Needed: 8,000 pawls a year. Each locks a card's ejector lever shut until a button is pressed.

The datum is the lever's pivot, with the lever shut; x points outward, y rearward.

- The pawl turns on a 3 mm pin at (1.5, -17), between faces 11.0 mm apart.
- It must butt against a step on the fixed bracket. The step's face runs from (3.95, -1.45) to (7.1, -2.45).
- A spring 3.4 mm across pushes it outward at y = -22. The spring's fitted end is at x = 0.8.
- The button's rounded nose touches it at (3.8, -23.3) and moves 1.2 mm inward. That must take the pawl clear of the step.
- The head's inner wall is at x = -4.5.
- A 100 N pull on the locked lever puts 1,110 N on the step. This must neither crush the pawl nor push it out of engagement.

Load direction settles the shape. The step's face is square to a line that passes through the pin, so a pawl with its end parallel to the step is pushed almost straight at its pin, and friction outweighs what little urge it has to swing out.

The end face overlaps the step by 1.9 mm. Over a height of 10.6 mm, 1,110 N gives 55 MPa. That suits sintered stainless steel, and a flat profile of one height with one hole is what pressing and sintering make well. The height leaves 0.4 mm of play between the faces. The hole is 3.1 mm, inside a hub of 6.2 mm.

At rest the end stands about 0.24 mm off the step, so the pawl can drop in freely.

The tail runs forward to y = -24.8. A notch 0.8 mm deep holds the spring's end, and the flat opposite side takes the button's nose 6.3 mm from the pin. A push of 1.2 mm there turns the pawl nearly 11°, which carries its end about 0.8 mm past the step's edge.

The part in CadQuery (millimetres):

```python
"""Pawl. The origin is on the pin's axis, at mid-height; the lever's pivot lies at (-1.5, 17)."""

import cadquery as cq

PAWL_PIN_D = 3
PAWL_H = 10.6
PAWL_AT = (1.5, -17)
PAWL_SEAT = (0.8, -22)


def pawl_body():
    seat, at = PAWL_SEAT
    plan = cq.Workplane("XY", origin=(-PAWL_AT[0], -PAWL_AT[1], 0))
    arm = plan.polyline([
        (5.2, -2.1), (-1, -16), (0, -19), (0, at + 1.8), (seat, at + 1.8), (seat, at - 1.8), (0, at - 1.8), (0, -24.8),
        (3.8, -24.8), (3.8, -19), (4.1, -16), (7.4, -2.8),
    ]).close().extrude(PAWL_H / 2, both=True)
    boss = cq.Workplane("XY").circle(3.1).extrude(PAWL_H / 2, both=True)
    bore = cq.Workplane("XY").circle((PAWL_PIN_D + 0.1) / 2).extrude(PAWL_H, both=True)
    return arm.union(boss).cut(bore)


result = pawl_body()
```
